This is the fixed housing of a small shaft encoder. It hangs on a thin leaf spring, which lets it follow the shaft's wobble but not turn. Datum: the leaf's upper face, z = 0.

- Leaf: clamps flat inside 21 mm radius, by two M2.5 screws from below at radius 18, at 0° and 180°; hole 29.2 mm; its rings outside that radius must flex freely
- Below the leaf: a 34 mm hole in the motor
- Bearings: two of 15 x 24 x 5 mm, bonded in with a 1 mm wave washer between their outer rings (20 N); the lower one's underside is at z = -3
- Code disc: 34 mm, turning between z = 10.3 and 11.3, on a hub flange 26 mm across from z = 9
- Circuit board: 50 mm round, underside at z = 14, three M2 screws on a 44 mm circle at 0°, 120° and 240°

Up to 4000 rpm, warm and dry. We buy or make 10,000 a year.

The disc's running accuracy comes from two bearing seats in line, so I turn them as one bore in aluminium 6061. The bore is 24.03 mm, which leaves room for adhesive. A lip with a 21 mm opening stops the lower bearing at z = -3, and both bearings end at z = 8.

To keep the encoder short, the lower bearing sits in a nose 29 mm across, which reaches 4 mm through the leaf. Above the bearings the bore widens to 38 mm, so the 34 mm disc has 2 mm all round. The remaining rim, 6 mm wide, carries the board at z = 14 and takes the M2 threads in its middle.

The underside bears on the leaf only out to 21 mm radius. From there it steps back by 1 mm, so that the spring's rings can move without touching. The leaf's threads are blind, 4.5 mm deep, so no chip or dust gets through to the disc.

The model, in build123d:

```python
"""Encoder body."""

from math import cos, radians, sin, tan
from build123d import *

ENCODER_BEARING = (15, 24, 5)
BOND = 0.03
LEAF_SCREW_R = 18
LEAF_RINGS = (21, 22.5, 26)
ENCODER_D, ENCODER_H, ENCODER_WELL, ENCODER_NOSE, NOSE_L, ENCODER_LIP, ENCODER_PCD = 50, 14, 38, 29, 4, (21, 1), 44
PRELOAD_WASHER = (21, 23.5, 0.25, 1)
ENCODER_ANGLES = (0, 120, 240)
PITCH = {1.6: 0.35, 2: 0.4, 2.5: 0.45, 3: 0.5, 4: 0.7, 5: 0.8, 6: 1, 8: 1.25}
TAP_DEPTH = {"tie": 18, "cap": 6, "brake mount": 7.2, "spacer": 8, "socket": 6, "box": 9, "taper": 11, "leaf": 4.5, "board": 6.5}
DOWN = (Align.CENTER, Align.CENTER, Align.MAX)


def turned(point, angle):
    c, s = cos(radians(angle)), sin(radians(angle))
    return (point[0] * c - point[1] * s, point[0] * s + point[1] * c, *point[2:])


def polar(radius, angles):
    return [turned((radius, 0), a) for a in angles]


def outline(corners, plane=Plane.XY):
    """A sketch through (x, y) or (x, y, radius) corners."""
    points, bends = [Vector(*c[:2]) for c in corners], []
    for k, (corner, point) in enumerate(zip(corners, points)):
        back, on = ((points[(k + step) % len(points)] - point).normalized() for step in (-1, 1))
        radius, half = sum(corner[2:]), radians(back.get_angle(on)) / 2
        reach = radius / tan(half)
        bends.append([point + back * reach, point + (back + on).normalized() * (radius / sin(half) - radius), point + on * reach] if radius else [point])
    edges = []
    for bend, following in zip(bends, bends[1:] + bends[:1]):
        edges += [Edge.make_three_point_arc(*bend)] if len(bend) > 1 else []
        edges.append(Edge.make_line(bend[-1], following[0]))
    with BuildSketch(plane) as sketch:
        make_face(edges)
    return sketch.sketch


def section(*corners):
    """Half a section in (radius, z), to revolve."""
    return outline(corners, Plane.XZ)


def hole(d, depth):
    Cylinder(d / 2, depth, align=DOWN, mode=Mode.SUBTRACT)


def tapped(d, depth):
    """A blind thread, with its core hole 1.5 pitches and a little deeper."""
    hole(d, depth)
    hole(d - PITCH[d], depth + 1.6 * PITCH[d])


def under(points, z):
    """Places on a face that looks down."""
    return [Location((x, y, z), (180, 0, 0)) for x, y in points]


def encoder_body_profile():
    """The outside from the nose up, and the inside from the rim down."""
    nose, land, r, seat = ENCODER_NOSE / 2, LEAF_RINGS[0], ENCODER_D / 2, (ENCODER_BEARING[1] + BOND) / 2
    lip = ENCODER_LIP[1] - NOSE_L
    floor = lip + 2 * ENCODER_BEARING[2] + PRELOAD_WASHER[3]
    return ([(nose - 0.3, -NOSE_L), (nose, 0.3 - NOSE_L), (nose, 0), (land, 0), (land + 1, 1), (r, 1), (r, ENCODER_H)],
            [(ENCODER_WELL / 2, ENCODER_H), (ENCODER_WELL / 2, floor), (seat + 0.3, floor), (seat, floor - 0.3), (seat, lip), (ENCODER_LIP[0] / 2, lip), (ENCODER_LIP[0] / 2, -NOSE_L)])


outside, inside = encoder_body_profile()
with BuildPart() as body:
    revolve(section(*outside, *inside), Axis.Z)
    with Locations([(x, y, ENCODER_H) for x, y in polar(ENCODER_PCD / 2, ENCODER_ANGLES)]):
        tapped(2, TAP_DEPTH["board"])
    with Locations(under(polar(LEAF_SCREW_R, (0, 180)), 0)):
        tapped(2.5, TAP_DEPTH["leaf"])

result = body.part
```
